Through the middle of a robot's shoulder drive runs a tube that turns with the output, guides an 11 mm cable bundle in its sleeve, and brings the output's angle to an encoder at the rear. Measured from its front end, it sits in a 21.5 mm socket 23.5 mm deep, at whose bottom the hub's bore is 18 mm. A motor shaft with a 24 mm bore turns round it at up to 1,500 rpm from 38 mm on, and carries a grease seal for a 22 mm shaft between 38 and 42 mm. A bearing of 20 mm bore sits at 147 to 151 mm, and an encoder ring of 20 mm bore ends at 163.7 mm. Both, and the seal, slide on from the rear. We need 60 a year.

The seal's lip runs at 1,500 rpm on 22 mm, or 1.7 m/s, so the tube needs a hard, smooth track. That decides for 42CrMo4, induction hardened to 52 HRC over 8 mm under the lip, and ground to Ra 0.4.

Drawn 7/8 inch tube is 22.2 mm across and cleans up to 22. The bore is 18 mm, level with the hub's, so the sleeve meets no step. That leaves 2 mm of wall, and 1 mm of air to the motor shaft.

The tail is ground to 20 mm for the bearing and the encoder ring, with 1 mm of wall. A ramp 2 mm long leads from there up to 22, so the seal's lip climbs it without being cut.

The front end is 21.45 mm, for a glue film of 0.05 on the diameter. Nothing but bearing and seal drag twists the joint, so glue is enough.

CAD program (FreeCAD, mm):

```python
"""A1 cable tube. Its front end, from which the brief measures, lies at z = -59, and its rear end at z = 104.7."""

import FreeCAD as App
import Part
from FreeCAD import Vector

BOND = 0.05  # glue gap on a diameter
SLIP = 0.02  # off a seat on which an encoder ring alone slides; the tube's seat, which also takes a bearing, has half of it


class LARGE:
    """What the shoulder and elbow drives share behind the gear."""

    tube, tube_bore, tube_seat, tube_ring = 22, 18, 21.5, 20
    tube_bearing = (20, 27, 4)  # between rotor shaft and cable tube
    bearing = (40, 52, 7)
    lip, wall, spring = 2, 9, (51.6, 46.5, 0.5, 2.4, 3.9)  # spring: wave washer's diameters, strip, working and free height


ENCODER_PLATE_T, RING_H, RING_T, RING_GAP = 5, 5.5, 2, 0.3  # each ring is slid up to a feeler gauge under its reader, and locked there
READER_POST = 6
MAGNET_OUT = 2


def stacked(j):
    """Works out where each part of a drive lies along its axis. z = 0 is the mounting face, and the output points to -z."""
    r = j.rear
    j.race0 = j.nose + j.spigot
    j.race1 = j.race0 + j.race[2]
    j.hub0 = j.race0 + j.spigot
    j.cup0 = j.race1 + j.hub_t
    j.cup1 = j.cup0 + j.boss_t
    j.gear0 = j.cup0 + j.cup_drop
    j.gear1 = j.gear0 + j.gear_w
    j.cam1 = j.gear1 + 1
    j.shield1 = j.gear1 + j.shield_t
    j.spring0 = j.cam1 + r.lip
    j.front0 = j.spring0 + r.spring[3]
    j.front1 = j.front0 + r.bearing[2]
    j.stack0 = max(j.front1 + 1 + MAGNET_OUT, j.shield1 + 1.5 + j.coil_out)
    j.stack1 = j.stack0 + j.stack
    j.wall0 = j.stack1 + j.coil_out + 2.5
    j.brake0 = j.wall0 + r.wall
    j.plate0 = j.brake0 + j.brake_l
    j.plate1 = j.plate0 + ENCODER_PLATE_T
    j.ring0 = j.plate1 - RING_GAP - RING_T
    j.tail1 = j.ring0 - 1
    j.tail0 = j.tail1 - r.tube_bearing[2]
    return j


@stacked
class A1:
    rear = LARGE
    gear_w = 17
    cup_drop, boss_t = 28.6, 8.5
    race = (80, 120, 16)
    stack, coil_out = 30, 6  # the 100 x 15 frame with a double stack
    shield_t, brake_l = 7, 25
    nose, spigot, hub_t = -67, 3, 5


def section(*corners):
    """Half a turned piece. A corner is (diameter, z), with a chamfer as its third entry."""
    ends = [Vector(d / 2, 0, z) for d, z, *_ in corners]
    points = []
    for i, (d, z, *edge) in enumerate(corners):
        p = ends[i]
        if edge:
            before = (ends[i - 1] - p).normalize()
            after = (ends[(i + 1) % len(ends)] - p).normalize()
            points += [p + before * edge[0], p + after * edge[0]]
        else:
            points.append(p)
    return Part.Face(Part.makePolygon(points + [points[0]]))


def tube_foot(j):
    return j.hub0 + 2


def cable_tube_lands(j):
    """Diameter, from and to of what is ground: the length over which the grease seal slides on and runs, and the seat for the tube's bearing and its encoder ring."""
    r, tail = j.rear, j.tail0 - 1
    return [(r.tube, j.cup1, tail - 2), (r.tube_ring - SLIP / 2, tail, j.ring0 + READER_POST + RING_H)]


def cable_tube_section(j):
    r, ((d, shoulder, ramp), (seat, tail, end)) = j.rear, cable_tube_lands(j)
    return section((r.tube_bore, tube_foot(j), 0.3), (r.tube_seat - BOND, tube_foot(j), 0.3), (r.tube_seat - BOND, shoulder), (d, shoulder), (d, ramp), (seat, tail), (seat, end, 0.3), (r.tube_bore, end, 0.3))


def make_cable_tube(j):
    return cable_tube_section(j).revolve(Vector(0, 0, 0), Vector(0, 0, 1), 360)


result = make_cable_tube(A1)
Part.show(result)
```
